Each side of a six-wheeled crawler has its three axles linked by gears through idlers. Please design the gear that sits on the axle. Zero is the end face of the axle's inner bearing.

The gear is held between that bearing's inner ring and an axle collar at 10.5. The bearing's outer ring begins at 22.9 mm diameter and must not be touched. The shaft is 12 mm, with a 4 mm wide key standing 1.5 mm proud. The neighbouring idlers have 62 teeth of module 1.25, lie 77.5 mm away, and have their teeth from 4 to 9. Axle and idler turn at equal speed.

The pocket has a radius of 41 mm round the axle. A fixed 38 mm boss ends at 0, and the cover is at 13. It runs in grease at up to 67 rpm, and one gear may have to pass 11 N m. Yearly need: 360.

Equal speed at 77.5 mm centres fixes 62 teeth, 80 mm over the tips, with 1 mm left to the pocket. The choices left are material, hub and web.

The tooth load is 11 N m / 38.75 mm = 284 N. Over a 5 mm face, with a form factor of 0.42, the root sees 284 / (5 × 1.25 × 0.42) = 108 MPa. Wear matters more than strength, so I use 16MnCr5: turned, hobbed, case-hardened, and ground in the bore.

The hub is 19 mm across and runs the full 10.5 mm. It bears on the inner ring and stays clear of the outer one. Above the keyway 1.7 mm of hub remains. The toothed disc stands 4 mm clear of both the boss and the cover.

Six 20 mm holes lighten the disc. They leave 3.5 mm between holes and 3.7 mm under the tooth roots, more than the tooth's own height of 2.8 mm.

The part in build123d (millimetres):

```python
"""Axle gear. z runs outward from the crawler's middle: the brief's zero, the bearing's end face, is at z = 62."""

import math
from functools import cache
from build123d import *

KEYS = {8: (2, 16, 1.2, 1), 12: (4, 10, 2.5, 1.8), 18: (6, 20, 3.5, 2.8)}  # DIN 6885 A, by shaft: width, length, depth in the shaft and in the hub
LEAD_IN = 0.4
CASE_BOSS_Y = 62
TRAIN_M, TRAIN_Z, TRAIN_Y, TRAIN_WIDTH, TEETH_Y = 1.25, 62, 64.5, 8, (66, 71)
AXLE_GEAR_HOLES = (6, 20, 23.5)
Z = Vector(0, 0, 1)
UP = (Align.CENTER, Align.CENTER, Align.MIN)


def polar(r, degrees, centre=(0, 0)):
    return centre[0] + r * math.cos(math.radians(degrees)), centre[1] + r * math.sin(math.radians(degrees))


def outline(corners, plane=Plane.XY):
    """A polygon whose corners may have a radius as their third number."""
    with BuildSketch() as sketch:
        Polygon(*[c[:2] for c in corners], align=None)
        for x, y, r in (c for c in corners if len(c) == 3):
            fillet(sketch.vertices().sort_by_distance((x, y, 0))[0], r)
    return plane * sketch.sketch


def turned(profile):
    """Revolves corners (diameter, z) about Z."""
    revolve(outline([(d / 2, z) for d, z in profile], Plane.XZ), Axis.Z)


def keyway(d, z0, z1):
    with Locations((0, 0, z0)):
        Box(d / 2 + KEYS[d][3], KEYS[d][0], z1 - z0, align=(Align.MIN, Align.CENTER, Align.MIN), mode=Mode.SUBTRACT)


def flank(module, teeth, backlash):
    """Half the angle of a 20 degree involute tooth, by radius."""
    base, involute = module * teeth / 2 * math.cos(math.radians(20)), lambda a: math.tan(a) - a
    return base, lambda r: math.degrees((math.pi / 2 - backlash / module) / teeth + involute(math.radians(20)) - involute(math.acos(min(base / r, 1))))


def gear(module, teeth, z=0, backlash=0.08):
    """A spur gear's outline, with a tooth on +X."""
    base, half = flank(module, teeth, backlash)
    tip, root = module * (teeth / 2 + 1), module * (teeth / 2 - 1.25)
    radii = [max(base, root), (max(base, root) + tip) / 2, tip]
    edges = []
    for angle in (360 * k / teeth for k in range(teeth)):
        rise, fall = ([Vector(*polar(r, angle + s * half(r)), z) for r in radii] for s in (-1, 1))
        feet = [Vector(*polar(root, angle + a), z) for a in (-half(root), half(root), 180 / teeth, 360 / teeth - half(root))]
        edges += [Edge.make_three_point_arc(*rise), Edge.make_line(rise[2], fall[2]), Edge.make_three_point_arc(*fall), Edge.make_three_point_arc(*feet[1:])]
        if base > root:
            edges += [Edge.make_line(feet[0], rise[0]), Edge.make_line(fall[0], feet[1])]
    return Face(Wire(edges))


TRAIN_TIP, TRAIN_END = TRAIN_M * (TRAIN_Z + 2), TRAIN_Y + TRAIN_WIDTH


def gear_blank(hub, start):
    """The outside of a disc on a hub."""
    return [(hub, start), (hub, TEETH_Y[0]), (TRAIN_TIP, TEETH_Y[0]), (TRAIN_TIP, TEETH_Y[1]), (hub, TEETH_Y[1]), (hub, TRAIN_END)]


AXLE_GEAR = [(12.8, CASE_BOSS_Y), *gear_blank(19, CASE_BOSS_Y), (12.8, TRAIN_END), (12, TRAIN_END - LEAD_IN), (12, CASE_BOSS_Y + LEAD_IN)]


def toothed(profile, module, teeth, z0, z1):
    """A turned blank with its teeth."""
    turned([(d + 1 if d == max(p[0] for p in profile) else d, z) for d, z in profile])
    extrude(gear(module, teeth, z0), z1 - z0, dir=Z, mode=Mode.INTERSECT)


def lighten(number, d, r):
    with Locations((0, 0, TRAIN_Y)), PolarLocations(r, number, start_angle=180 / number):
        Cylinder(d / 2, TRAIN_WIDTH, align=UP, mode=Mode.SUBTRACT)


@cache
def make_axle_gear():
    with BuildPart() as part:
        toothed(AXLE_GEAR, TRAIN_M, TRAIN_Z, CASE_BOSS_Y, TRAIN_END)
        lighten(*AXLE_GEAR_HOLES)
        keyway(12, CASE_BOSS_Y, TRAIN_END)
    return part.part


result = make_axle_gear()
```
